- Hinged clear cover over a paper label on a circuit breaker's front. The user opens it with a fingernail and changes the label by hand.
- Datum: top edge of the nose's front face, at mid-width. D is down, F forward, in mm.
- The label, 13.6 x 9.8 x 0.2, lies on a holder 14.2 wide. Its front face is centred at D 6.8, F 3.75 and leans forward 17° towards its lower edge.
- Hinge: a 45° conical peg on each side of the holder at D 13, F 2.6. It is 1.74 across at the holder's side and 0.6 high.
- Latch: a conical nib on each side at D 5.5, F 2.2, 1.4 across and 0.25 high.
- Behind it lies the holder's flange, its face at F 0.8. The cover must swing at least 90° without touching that.
- Below it the case bulges to a radius of 7.6 about the handle's axis at D 22.4, F -2.3. With the breaker on, the handle's grip, 16.6 wide, stands close under the cover: its upper side passes D 14.4, F 4.0 and D 13.5, F 5.4. The cover can swing open only with the breaker off.
- It should stay where it is set, open or shut.
- Width available: 18. Air: -25 to 60 °C. Quantity: 1,000,000 a year.

Polycarbonate is clear and lets the sides spring over pegs and nibs without cracking. It is injection moulded in a polished mould.

- **Pane:** 1.1 mm thick and parallel to the label, 0.1 mm in front of it, so the closed window also keeps the card in place.
- **Sides:** about 1.1 mm thick and 14.4 mm apart inside, which clears the 14.2 mm holder by 0.1 mm each side.
- **Hinge eyes:** 1.3 mm. They ride part-way up the conical pegs, which hold each side sprung out by about 0.1 mm. That friction keeps the window where it is set.
- **Latch:** sockets 0.2 mm deep drop over the nibs. Each side springs about 0.15 mm to pass.
- **Lower end:** rounded to 1.7 mm almost exactly about the hinge line, so it turns 0.1 mm clear of the flange. Its slope clears the handle by 0.3 mm with the breaker on, and the case's bulge stops the open window at 100°.
- **Opening:** a notch 7.6 mm wide goes right through the top wall and leaves a gap of 1 mm in front of the flange. It gives a fingernail a ledge about 1.2 mm deep. A notch that stopped at D 0.7 would be only 0.2 to 0.3 mm deep, too little for a nail to pull the latch open.

CAD program (CadQuery, mm):

```python
"""Label window. Origin at the brief's datum: X across, Y up (Y = -D), Z forward (Z = F)."""

from math import atan2, cos, radians, sin, tan
import cadquery as cq

HALF_WIDTH = 9
DRAFT = 0.6
PLAY = 0.1
FLANGE = 0.8
HINGE = (-13, 2.6)
PEG_D = 1.3
WINDOW_HALF = 8.3
PANE = 1.1
WINDOW_TOP = (-0.3, 3)
WINDOW_LOW = (-11.9, 6.6)
NIB, NIB_R, NIB_HIGH = (-5.5, 2.2), 0.7, 0.25


def drafted(half, z0, z1):
    """A block between the side faces, narrowing from z0 towards z1."""
    top = half - abs(z1 - z0) * tan(radians(DRAFT))
    return (
        cq.Workplane("XZ", origin=(0, 1, 0))
        .polyline([(-half, z0), (half, z0), (top, z1), (-top, z1)])
        .close()
        .extrude(20)
    )


def across(points, half):
    """Extrudes a side profile of corners (Y, Z) or (Y, Z, radius) to both sides."""
    body = (
        cq.Workplane("YZ", origin=(-half, 0, 0))
        .polyline([p[:2] for p in points])
        .close()
        .extrude(2 * half)
    )
    for y, z, r in (p for p in points if len(p) > 2):
        body = body.edges("|X").edges(cq.selectors.NearestToPointSelector((0, y, z))).fillet(r)
    return body


PANE_SLOPE = atan2(WINDOW_LOW[1] - WINDOW_TOP[1], WINDOW_TOP[0] - WINDOW_LOW[0])


def on_pane(down, under):
    """(Y, Z) of a point measured down the window's face and under it."""
    return (
        WINDOW_TOP[0] - down * cos(PANE_SLOPE) - under * sin(PANE_SLOPE),
        WINDOW_TOP[1] + down * sin(PANE_SLOPE) - under * cos(PANE_SLOPE),
    )


def nib(s, face):
    """A low cone that cuts the latch's socket into a side's inner face."""
    return cq.Workplane(obj=cq.Solid.makeCone(
        NIB_R + 2 * PLAY, NIB_R - 2 * NIB_HIGH, NIB_HIGH + PLAY,
        cq.Vector(s * (face - PLAY), *NIB), cq.Vector(s, 0, 0),
    ))


back, half = FLANGE + PLAY, WINDOW_HALF - PANE

window = (
    across([(-0.5, back), (*WINDOW_TOP, 1), (*WINDOW_LOW, 0.6), (-16.4, back, HINGE[1] - back)], WINDOW_HALF + 1)
    .intersect(drafted(WINDOW_HALF, 7, back))
    .faces("<X or >X")
    .edges()
    .filter(lambda e: e.Center().z > back + PLAY)
    .fillet(0.45)
)

inside = across(
    [(-1.55, back), on_pane(1.05, PANE), on_pane(18, PANE), (-18, back)], WINDOW_HALF
).intersect(drafted(half, back, 9))
window = window.cut(inside)

# nail notch, right through the top wall
notch = cq.Workplane("XY", origin=(0, -0.85, back)).rect(2 * 3.8, 1.7).extrude(0.9)
window = window.cut(notch)

# eyes
eyes = cq.Workplane("YZ", origin=(-HALF_WIDTH, *HINGE)).circle(PEG_D / 2).extrude(2 * HALF_WIDTH)
window = window.cut(eyes)

for s in (-1, 1):
    window = window.cut(nib(s, half - PLAY / 2))

result = window
```
